Hang a geared motor under a robot's deck so that it can drive an axle through a toothed belt.

Datum: the motor's output axis, which is horizontal, and the gearbox's mounting face.

- The deck's underside is 56 mm above the axis. It has four M8 threads, 36 and 60 mm from the mounting face on the motor's side, and 54 mm to either side of the axis.
- Gearbox: 80 mm body, 50 mm spigot 3 mm long, four M6 threads on a 70 mm circle. Motor and gearbox weigh 4.7 kg.
- The belt runs 33 mm from the mounting face, on the side away from the motor, and pulls horizontally with up to 1,100 N.
- The belt must be tensioned by moving the motor at least 4 mm each way.
- A pan, which can be unscrewed, lies 54 mm below the axis. The deck ends 73 mm behind it.
- Humid air; 50 a year.

Gearbox face and deck are square to each other, so one bend does the job: an angle cut by laser from 6 mm S235 and folded on the brake.

The belt runs 30 mm from the upright's mid-plane, so it twists the plate with 33 N m. Across the full 146 mm width that is 3 × 33,000/(146 × 6²) = 19 MPa. I keep this width at the bend and taper the upright toward its foot, which ends 46 mm below the axis and so clears the pan.

The spigot sits in a 50.3 mm hole, with four 6.6 mm holes round it. In the flange the deck's screws pass through slots of 19 × 9 mm along the belt, which give 5 mm of travel each way. The slots lie beside the gearbox body, so a spanner reaches the heads from below once the pan is off. The bracket is powder-coated against the damp.

CAD program (CadQuery, mm):

```python
"""Motor bracket, drawn where it sits in the robot: z is up, and x runs along the motor's axis, from the belt toward the motor.
The axis lies at y = -458, z = 118, and the gearbox's mounting face at x = -112."""

import cadquery as cq

THICK = 6
THICK_R = 9
FRONT_Z = 174
FRONT_DECK_Y = -385
PIPE_D = 51
CLIMB = 8
ROLLER_D = 150
RAIL_Z = PIPE_D - CLIMB + ROLLER_D / 2
DRIVEN_Y = -650
BELT_PITCH = 8
BELT_TEETH = 80
PULLEY_TEETH = 32
MOTOR_Y = DRIVEN_Y + (BELT_TEETH - PULLEY_TEETH) * BELT_PITCH / 2
MOTOR_X, MOTOR_PCD = -112, 70
MOTOR_SCREWS = [(x, MOTOR_Y + y) for x in (-76, -52) for y in (-54, 54)]
CLEAR = {3: 3.4, 4: 4.5, 5: 5.5, 6: 6.6, 8: 9, 10: 11, 12: 13.5, 14: 15.5}  # clearance holes, ISO 273

x, half = MOTOR_X - THICK, FRONT_DECK_Y - MOTOR_Y
end, bottom = MOTOR_X + 74, RAIL_Z - 46

# bent sheet: deck on top, motor plate hanging from it
sheet = (
    cq.Workplane("XZ", origin=(0, MOTOR_Y + half, 0))
    .polyline([
        (end, FRONT_Z),
        (x, FRONT_Z),
        (x, bottom),
        (MOTOR_X, bottom),
        (MOTOR_X, FRONT_Z - THICK),
        (end, FRONT_Z - THICK),
    ])
    .close()
    .extrude(2 * half)
)
sheet = sheet.edges("<X and >Z").fillet(THICK_R + THICK)
sheet = sheet.edges(cq.selectors.NearestToPointSelector((MOTOR_X, MOTOR_Y, FRONT_Z - THICK))).fillet(THICK_R)

# the motor plate narrows toward the bottom
front = (
    cq.Workplane("YZ", origin=(x, MOTOR_Y, 0))
    .polyline([
        (30, bottom),
        (half, RAIL_Z + 10),
        (half, FRONT_Z),
        (-half, FRONT_Z),
        (-half, RAIL_Z + 10),
        (-30, bottom),
    ])
    .close()
    .extrude(80)
)

gearbox_holes = (
    cq.Workplane("YZ", origin=(x, MOTOR_Y, RAIL_Z))
    .circle(50.3 / 2)
    .polarArray(MOTOR_PCD / 2, 45, 360, 4)
    .circle(CLEAR[6] / 2)
    .extrude(THICK)
)

# the belt is tensioned in these
motor_slots = (
    cq.Workplane("XY", origin=(0, 0, FRONT_Z))
    .pushPoints(MOTOR_SCREWS)
    .slot2D(19, CLEAR[8], 90)
    .extrude(-THICK)
)

result = sheet.intersect(front).cut(gearbox_holes).cut(motor_slots)
```
